Metal is evaporated in this coater from a molybdenum boat, 16 mm wide and 0.2 mm thick, whose two ends lie square across copper bus arms 25 mm wide and 8 mm thick; this part presses one end flat on its arm so that 200 A can pass. Taking the arm's M6 through thread as datum, the arm runs on 14 mm to its tip, the boat has a 6.6 mm hole there and ends 10 mm outward, and its glowing pocket begins 25 mm inward. About 50 W of heat flows into each end, in a vacuum of 1e-6 mbar, and operators change the boat often; with two clamps per machine we need 60 a year.

A screw alone would hold the boat badly. An M6 cap head, 10 mm across, over a 6.6 mm hole bears on only 44 mm² of thin sheet and leaves the rest free to lift.

The clamp is a disc of 22 mm, wider than the 16 mm boat, so it presses the strip over its full width. About 260 mm² of the boat is held on the arm, which gives 200/260 = 0.8 A/mm² through the joint. The disc stays within the 25 mm arm, and its edge is 14 mm from the pocket.

It is turned from oxygen-free copper, which spreads the heat of the boat's end. Brass would give off zinc when hot in a vacuum.

At 5 mm thick it leaves 6.8 mm of an M6 x 12 screw in the 8 mm arm, so the tip doesn't stand out below. Being round, it needs no lining up when a boat is changed.

The model, in build123d:

```python
"""Boat clamp."""

from build123d import *

CLAMP_D, CLAMP_T = 22, 5
ADD = Mode.ADD
CLEAR = {3: 3.4, 4: 4.5, 5: 5.5, 6: 6.6, 8: 9, 10: 11, 12: 13}


def outline(points, plane=Plane.XY, r=0):
    with BuildSketch(plane) as sketch:
        Polygon(*points, align=None)
        if r:
            fillet(sketch.vertices(), r)
    return sketch.sketch


def turn(profile, place=Location(), mode=ADD):
    """Revolves (r, z) points about the z axis of place."""
    plane = Plane(place)
    revolve(outline(profile, Plane(place * Plane.XZ.location)), Axis(plane.origin, plane.z_dir), mode=mode)


def chamfered(outer, inner, zs, edge=0.5, mouth=0.3):
    """A turned ring with its edges broken."""
    a, b, (z0, z1) = inner / 2, outer / 2, zs
    turn([(a, z0 + mouth), (a + mouth, z0), (b - edge, z0), (b, z0 + edge), (b, z1 - edge), (b - edge, z1), (a + mouth, z1), (a, z1 - mouth)])


outer = CLAMP_D
inner = CLEAR[6]
length = CLAMP_T

with BuildPart() as part:
    chamfered(outer, inner, (0, length))

result = part.part
```
